- Closes a service port on a pipe crawler. One port lies over a gas valve, the other over a mounting bolt. Crews open both with a spanner.
- Port, measured down from the outer face: plain bore 13 mm, 2.4 mm deep, with a mouth chamfered to 13.8 mm; then M12 × 1.5 to 9.5 mm.
- The seal is an O-ring of 9.5 mm bore and 2 mm cord, in the plain bore.
- Over the valve, the tip of its pin stands 9 mm below the face and must not be touched.
- The flat round the port has a radius of 10 mm.
- Must hold 1 bar of gas if the valve leaks, and keep out 10 m of water with sewage and grit.
- 300 a year.

The valve's pin limits the length: the plug ends 8 mm below the face, 1 mm short of it. That leaves 5.6 mm of thread below the plain bore, plenty for a gas force of 0.1 N/mm² × 133 mm² = 13 N.

Under the flange the shank is relieved to 9.6 mm over 2.4 mm. The O-ring lies in this relief and seals in the 13 mm bore. The gap is (13 − 9.6)/2 = 1.7 mm for 2 mm of cord, a squeeze of 15%. The seal thus doesn't depend on how hard a crew tightens the plug, because the flange meets metal.

The flange is 19 mm across, inside the flat, and covers the chamfered mouth against grit. Above it is a hexagon of 16 mm across flats, only 3 mm high, so that little stands out. The top has a shallow 6 mm recess.

303 stainless resists the sewage and turns well. The plug is turned and threaded from bar, and only the hexagon is milled.

The part in CadQuery (millimetres):

```python
"""Port plug. M12 x 1.5; an O-ring lies in the relief under its flange, and seals in the port's plain bore."""

from math import cos, radians

import cadquery as cq

PORT_SEAT = 2.4

PLUG_THREAD = (-8, -PORT_SEAT)
PLUG_PROFILE = [
    (0, PLUG_THREAD[0]),
    (5, PLUG_THREAD[0]),
    (6, PLUG_THREAD[0] + 1),
    (6, PLUG_THREAD[1]),
    (4.8, PLUG_THREAD[1]),
    (4.8, 0),
    (9.5, 0),
    (9.5, 2),
    (9, 2),
    (9, 4),
    (8, 5),
    (0, 5),
]

plug = cq.Workplane("XZ").polyline(PLUG_PROFILE).close().revolve(360, (0, 0, 0), (0, 1, 0))

# Mills a hexagon on a round of diameter 18
waste = (
    cq.Workplane("XY", origin=(0, 0, 2))
    .circle(18 / 2 + 2)
    .polygon(6, 16 / cos(radians(30)))
    .extrude(5 - 2)
)
plug = plug.cut(waste)

plug = plug.faces(">Z").workplane(origin=(0, 0, 5)).hole(6, 2)

result = plug
```
